- Carries the neutral of a 1000 kVA, 400 V transformer through a partition to the switchboard.
- Datum: the centre of the joint at the switchboard; x runs toward the transformer.
- Joint: flat on an 80 x 10 copper bar, with four M12 bolts, 40 apart both ways.
- From x = 102 to 110 it passes an insulating plate, through an upright slot 81 high and 10.6 wide.
- At x = 175 a flexible braid begins, whose solid end is 80 x 10 and is joined on end to end.
- Current: up to 1443 A; faults of 24 kA until the breaker opens.
- Sheltered from rain; beyond the plate the air comes from outside.
- One per substation, 150 a year.

Joint, slot and braid all suit an 80 x 10 bar, and the current agrees: 1443 / 800 = 1.8 A/mm². Even between the bolt holes, where 53 x 10 is left, it is 2.7 over a short length that the mating bar cools.

The bar is straight, because slot and joint are in line. It is 215 long: 40 beyond the joint's centre, for a full 80 mm overlap, and 175 the other way, where its square end meets the braid for brazing.

Four 13.5 holes give M12 bolts some play to line up. ETP copper is sawn to length and drilled, and left bare.

CAD program (build123d, mm):

```python
"""Neutral link. The origin is the centre of the joint at the braid's far end; the joint at the switchboard is at x = -385."""

from build123d import *

LENGTH = 6000
WIDTH = 3100
WALL = 80
CORNER_W, MULLION_W, JAMB_W = 290, 150, 50
SINGLE_W, WIDE_W, HV_DOOR_W, END_DOOR_W = 660, 2260, 1610, 1720
WIDE_X = CORNER_W + SINGLE_W + MULLION_W
HV_DOOR_X = LENGTH - CORNER_W - HV_DOOR_W
END_DOOR_X = (WIDTH - END_DOOR_W) / 2
FRONT_PANEL_X = WIDE_X + WIDE_W + JAMB_W
END_PANEL_W = END_DOOR_X - JAMB_W - WALL
PARTITION_X = FRONT_PANEL_X + END_PANEL_W
BAR_W = 80
BAR_T = 10
BAR_HOLES = (-20, 20)
LV_W = 800
LV_X = [PARTITION_X - 10 - (k + 0.5) * LV_W for k in (3, 2, 1, 0)]
NEUTRAL_X = 310
LIMB_PITCH = 530
STAR_JOINT_X = -LIMB_PITCH - 120
FLEXIBLE_L = 210
TR_X = HV_DOOR_X + HV_DOOR_W / 2
Y = Vector(0, 1, 0)
CUT = Mode.SUBTRACT


def about(size, middle=0):
    """The two ends of a size that lies evenly about its middle."""
    return middle - size / 2, middle + size / 2


def block(xs, ys, zs, mode=Mode.ADD):
    with Locations((sum(xs) / 2, sum(ys) / 2, sum(zs) / 2)):
        Box(*(abs(b - a) for a, b in (xs, ys, zs)), mode=mode)


def bosses(d, starts, along, length, mode=Mode.ADD):
    with Locations(*(Plane(start, z_dir=along) for start in starts)):
        Cylinder(d / 2, length, align=(Align.CENTER, Align.CENTER, Align.MIN), mode=mode)


def holes(d, starts, along, depth):
    if starts:
        bosses(d, starts, along, depth, CUT)


def lap(x, y, z):
    """The four holes of a joint between two 80 mm bars (DIN 43673)."""
    return [(x + a, y, z + b) for a in BAR_HOLES for b in BAR_HOLES]


def flat_bar(xs, zs, *groups):
    """A straight bar on edge; each group is a diameter and the (x, y, z) of its holes."""
    with BuildPart() as piece:
        block(xs, (0, BAR_T), zs)
        for d, starts in groups:
            holes(d, starts, Y, BAR_T)
    return piece.part


length = TR_X + STAR_JOINT_X - LV_X[3] - NEUTRAL_X

result = flat_bar((-length - BAR_W / 2, -FLEXIBLE_L), about(BAR_W), (13.5, lap(-length, 0, 0)))
```
